This is the lower cover of a suspension strut on a tracked robot that drives through fire. It keeps flame and grit off the coil spring, and telescopes into an upper cover.

Measure z along the strut from its lower eye. A round floor plate of 53.9 mm, 6 thick, closes the lower end from z = 24 and carries the spring; the spring's force goes through that plate into the eye. Two notches in the plate's rim let water out. The spring is 52 mm outside. The upper cover has an insulating liner with a 62 mm bore.

| | Upper cover's mouth | Upper spring seat |
|---|---|---|
| Standing | z = 49 | z = 165 |
| Full droop | z = 57 | z = 173 |
| Full bump | z = 27 | z = 143 |

The strut moves all the time while driving. 240 a year.

Since the floor plate passes the spring's force to the eye, this piece is only a shield. A length of stainless 304 tube, sawn square, is enough, and needs no machining.

Spring and liner leave a ring between 52 and 62 mm. Tube of 58 x 2 has a 54 bore. That gives the spring 1 mm a side and the liner 2 mm, and lets the floor plate drop in for welding, but with only 0.1 mm to spare. The bore of bought tube can be a few tenths out, so measure each batch, seam included, and have the plates cut 0.1 mm under its smallest bore.

The length is a balance. Too short, and the covers part at full droop; too long, and the tube strikes the upper seat at full bump. At 76 mm its rim stands at z = 100. It then still overlaps the upper cover by 43 mm at full droop, and stays 43 mm clear of the upper seat at full bump.

The tube has no holes, so flame finds no way in through its side.

The model, in build123d:

```python
"""Strut cup. Here z = 0 is the tube's lower end, which stands at z = 24 from the lower eye."""

from functools import cache
from build123d import *

CUP_D = 58
CUP_L = 76
CAN_WALL = 2


def outline(plane, points):
    """A polygon on a plane, to be extruded or revolved."""
    with BuildSketch(plane) as sketch:
        Polygon(*points, align=None)
    return sketch.sketch


def half_section(*points):
    """The half section of a round piece, as (diameter, z) corners."""
    return outline(Plane.XZ, [(d / 2, z) for d, z in points])


def sleeve(outside, bore, start, end, lead=0):
    """A plain round sleeve along z; lead chamfers its outer edges."""
    with BuildPart() as p:
        rim = [(outside - 2 * lead, start), (outside, start + lead), (outside, end - lead), (outside - 2 * lead, end)] if lead else [(outside, start), (outside, end)]
        revolve(half_section((bore, start), *rim, (bore, end)), Axis.Z)
    return p.part


@cache
def make_strut_cup():
    return sleeve(CUP_D, CUP_D - 2 * CAN_WALL, 0, CUP_L)


result = make_strut_cup()
```
